One upright wall parts the cold front chamber of a portable air conditioner from the hot rear one, and takes the lifting load. Datum: floor under the front's middle; x right, y back, z up.

- Front face y = 300; side panels' inner faces x = ±261; base top z = 130, with a 2 mm rim inside the sides up to z = 150; lid underside z = 1189.
- Handle brackets: M5 at x = ±239, z = 571 and 673. Each brings 470 N upward and 39 N·m. Their 3 × 58 mm tongues pass back along the sides at z = 622.
- Ready-bent pipes slide in from the right: 28 mm over lagging at x = 240, z = 515; 21.6 mm at x = 244, z = 1040.
- Screwed on (x, z): tank housing ±217, 201 and 371; tray ±150, 460; control plate 125 and 220, 1174.
- Cable grommets, 20 mm: (170, 1148), (243, 250).
- Pipe clip standoffs, M5: (231, 715), (231, 790). Fan speed control, M7 neck: (70, 1150).
- Side panels' 3.5 mm tapping screws: y = 311, z = 180, 416, 671, 903 and 1145.
- Damp; hidden. 600 yearly.

The wall is damp but out of sight, so galvanised DX51D needs no paint. I laser cut it from 1 mm sheet, because nearly every hole differs, and fold a 21 mm flange back along each side. Five screws a side tie it to the panels.

The handles decide whether 1 mm is enough. The moment gives 39,000 / 102 = 382 N sideways on each bolt, and the lift adds 235 N, so 449 N in all. Bearing is 449 / (5 × 1) = 90 MPa, which this steel takes.

The pipes come in from the side, so their openings are notches through the flange, 37 and 28 mm deep, and not holes. Two notches 60 mm high let the bracket tongues through. The flanges start at z = 151, above the base's rim. Below that a flat foot, 512 mm wide, stands inside the rim with 3 mm to spare each side.

CAD program (CadQuery, mm):

```python
"""Divider."""

import cadquery as cq

WIDTH, HEIGHT, FLOOR = 526, 1190, 128
T = 1
BASE_T = 2
RELIEF, BASE_RELIEF = 3, 5  # a flange ends so far short of a corner
OUT = WIDTH / 2
INSIDE = OUT - 2 * T  # inner face of a side panel
BASE_TOP, BASE_RIM = FLOOR + BASE_T, 150
DIVIDER_Y, FLANGE = 300, 21
FEED_X = 244
SUCTION_PASS, FEED_PASS = 515, 1040  # where the pipes cross the divider
HANDLE_AT = (319, 620)
BRACKET_TONGUE = 58
BRACKET_BOLT = (22, 51)
CLEAR = 4.5
PILOT = 2.7
M5_CLEAR = 5.5
GROMMET_HOLE = 20.2

SPEED_CONTROL = (70, 1150)
DIVIDER_GROMMETS = [(170, 1148), (243, 250)]
HOUSING_SCREW_Z = (201, 371)
SIDE_SCREWS = [(DIVIDER_Y + 11, z) for z in (180, 416, 671, 903, 1145)]
SCREWS = [
    *[(x, z) for x in (217, -217) for z in HOUSING_SCREW_Z],  # housing
    *[(x, 460) for x in (150, -150)],  # tray
    *[(x, 1174) for x in (125, 220)],  # control
]
BRACKET_Z = HANDLE_AT[1] + 2
BRACKET_SCREWS = [(s * (INSIDE - BRACKET_BOLT[0]), BRACKET_Z + dz) for s in (1, -1) for dz in (-BRACKET_BOLT[1], BRACKET_BOLT[1])]
FEED_CLIP_REACH = 13
STANDOFFS = [(FEED_X - FEED_CLIP_REACH, z) for z in (790, 715)]


def holes(places, d):
    """Cutters through the web at the (x, z) places."""
    return cq.Workplane("XZ", origin=(0, DIVIDER_Y + 2 * T, 0)).pushPoints(places).circle(d / 2).extrude(3 * T)


bottom = BASE_RIM + 1
length = HEIGHT - RELIEF - bottom

# a channel, open to the rear, with rounded bends
hollow = (
    cq.Workplane("XY", origin=(0, DIVIDER_Y + T, bottom))
    .box(2 * (INSIDE - T), FLANGE, length, centered=(True, False, False))
    .edges("|Z and <Y")
    .fillet(T)
)
divider = (
    cq.Workplane("XY", origin=(0, DIVIDER_Y, bottom))
    .box(2 * INSIDE, FLANGE, length, centered=(True, False, False))
    .edges("|Z and <Y")
    .fillet(2 * T)
    .cut(hollow)
)

# its foot stands inside the base's rim
foot = cq.Workplane("XY", origin=(0, DIVIDER_Y, BASE_TOP)).box(
    2 * (INSIDE - BASE_RELIEF), T, 2 * FLANGE, centered=(True, False, False)
)
divider = divider.union(foot)

# notches for the pipes and the handle brackets
for s, z, deep, high in (
    (1, SUCTION_PASS, 37, 30),
    (1, FEED_PASS, 28, 22),
    (1, BRACKET_Z, 7, BRACKET_TONGUE + 2),
    (-1, BRACKET_Z, 7, BRACKET_TONGUE + 2),
):
    divider = divider.cut(cq.Workplane("XY", origin=(s * INSIDE, DIVIDER_Y, z)).box(2 * deep, 3 * FLANGE, high))

divider = (
    divider.cut(holes(BRACKET_SCREWS + STANDOFFS, M5_CLEAR))
    .cut(holes(DIVIDER_GROMMETS, GROMMET_HOLE))
    .cut(holes([SPEED_CONTROL], 7.5))
    .cut(holes(SCREWS, CLEAR))
)

# pilot holes in both flanges for the screws of the side panels
divider = divider.cut(cq.Workplane("YZ").pushPoints(SIDE_SCREWS).circle(PILOT / 2).extrude(OUT, both=True))

result = divider
```
